Design the insulating base for four screw terminals: two for an 800 V braking circuit, two for a 230 V signal. It stands on an earthed shelf.

- Shelf: two M4 threads, 28 mm apart lengthwise on the centreline; screws with 10 mm washers. Shelf flanges rise 44.7 mm either side of the centreline, and a 2.7 mm lead must pass on the left.
- Each pole carries a metal link, 30 x 11.5 x 2.5 mm, lengthwise. Below it are two threaded collars, 6.5 mm across and 1.8 mm deep, 18 mm apart. Terminal screws reach up to 3.7 mm below the link.
- A 2.9 x 13 mm tapping screw holds each link at its middle.
- Ring lugs are up to 9.5 mm wide. Tightening torque is 1.76 N m at most.
- From live parts to earth: 8 mm clearance, 14 mm creepage.
- About 75 °C; flame retardant.
- 2,000 a year.

Four insulated poles with barriers, bosses and pockets are one shape for a mould. Glass-filled PBT, V0 grade, stays stiff at 75 °C.

The poles stand in two pairs, power and signal. The earthed fixing screws sit between the pairs on a web only 3 mm thick, far below the links. Facing links of the two circuits are 19 mm apart.

The deck is 20 mm high. The link screw's tip ends 10.5 mm below it, which leaves 9.5 mm to the shelf. Barriers 13 mm high and 2 mm thick leave 12.5 mm per pole: room for the lugs, and a stop for the link, so that tightening torque goes into the barriers and not the small screw.

Underneath, each pole is a hollow cell with a 2 mm deck, which avoids thick sections and lengthens the creepage path. A boss 11 mm deep takes the tapping screw, and 7.2 mm holes clear the collars. Walls, barriers, cells and bosses are drafted for a straight pull.

The model, in CadQuery:

```python
"""Terminal base."""

import math

import cadquery as cq

M4_CLEAR = 4.5
BLOCK_L, POLE_PITCH, PAIR_PITCH = 44, 14.5, 45
DECK_H, BARRIER_H, WALL, DRAFT = 20, 13, 2, 1
BLOCK_FIXING, BLOCK_WEB_T = 28, 3
BOSS_D, BOSS_L, PILOT_D, POCKET_D = 6.5, 11, 2.55, 7.2
LINK_PITCH = 18
POLE_XS = [(pair * PAIR_PITCH + s * POLE_PITCH) / 2 for pair in (-1, 1) for s in (-1, 1)]

poles = [(x, 0) for x in POLE_XS]
slope = math.tan(math.radians(DRAFT))


def channel(x, width, floor):
    """Drafted channel along Y, open at the top; width is measured at deck height."""
    top = DECK_H + BARRIER_H
    low = width / 2 + (floor - DECK_H) * slope
    high = width / 2 + (top - DECK_H) * slope
    return (
        cq.Workplane("XZ")
        .polyline([(x - low, floor), (x + low, floor), (x + high, top), (x - high, top)])
        .close()
        .extrude(BLOCK_L, both=True)
        .faces("<Z")
        .edges("|Y")
        .fillet(WALL / 5)
    )


# drafted envelope, nominal size at deck height
spread = 2 * DECK_H * slope
base = (
    cq.Workplane("XY")
    .rect(PAIR_PITCH + 2 * POLE_PITCH + WALL + spread, BLOCK_L + spread)
    .extrude(DECK_H + BARRIER_H, taper=DRAFT)
)

# gap between the blocks, then the decks between the barriers
base = base.cut(channel(0, PAIR_PITCH - 2 * POLE_PITCH - WALL, BLOCK_WEB_T))
for x in POLE_XS:
    base = base.cut(channel(x, POLE_PITCH - WALL, DECK_H))

# a cell of air under each pole
cell = (
    cq.Sketch()
    .rect(POLE_PITCH - WALL / 2, BLOCK_L - 1.75 * WALL)
    .vertices()
    .fillet(WALL / 2)
)
cells = (
    cq.Workplane("XY")
    .pushPoints(poles)
    .placeSketch(cell)
    .extrude(DECK_H - WALL, taper=DRAFT / 2)
    .faces(">Z")
    .edges()
    .fillet(WALL / 4)
)
base = base.cut(cells)

# screw bosses under the deck
boss = cq.Solid.makeCone(
    BOSS_D / 2 - BOSS_L * slope,
    BOSS_D / 2,
    BOSS_L,
    pnt=cq.Vector(0, 0, DECK_H - BOSS_L),
    dir=cq.Vector(0, 0, 1),
)
bosses = cq.Workplane("XY").pushPoints(poles).eachpoint(lambda loc: boss.moved(loc))
pilots = (
    cq.Workplane("XY", origin=(0, 0, DECK_H - BOSS_L))
    .pushPoints(poles)
    .circle(PILOT_D / 2)
    .extrude(BOSS_L, taper=DRAFT / 2)
)
base = base.union(bosses).cut(pilots)

result = (
    base.faces("<Z")
    .workplane(origin=(0, 0, 0))
    .pushPoints([(x, y) for x in POLE_XS for y in (-LINK_PITCH / 2, LINK_PITCH / 2)])
    .hole(POCKET_D)
    .faces("<Z")
    .workplane(origin=(0, 0, 0))
    .pushPoints([(0, -BLOCK_FIXING / 2), (0, BLOCK_FIXING / 2)])
    .hole(M4_CLEAR)
)
```
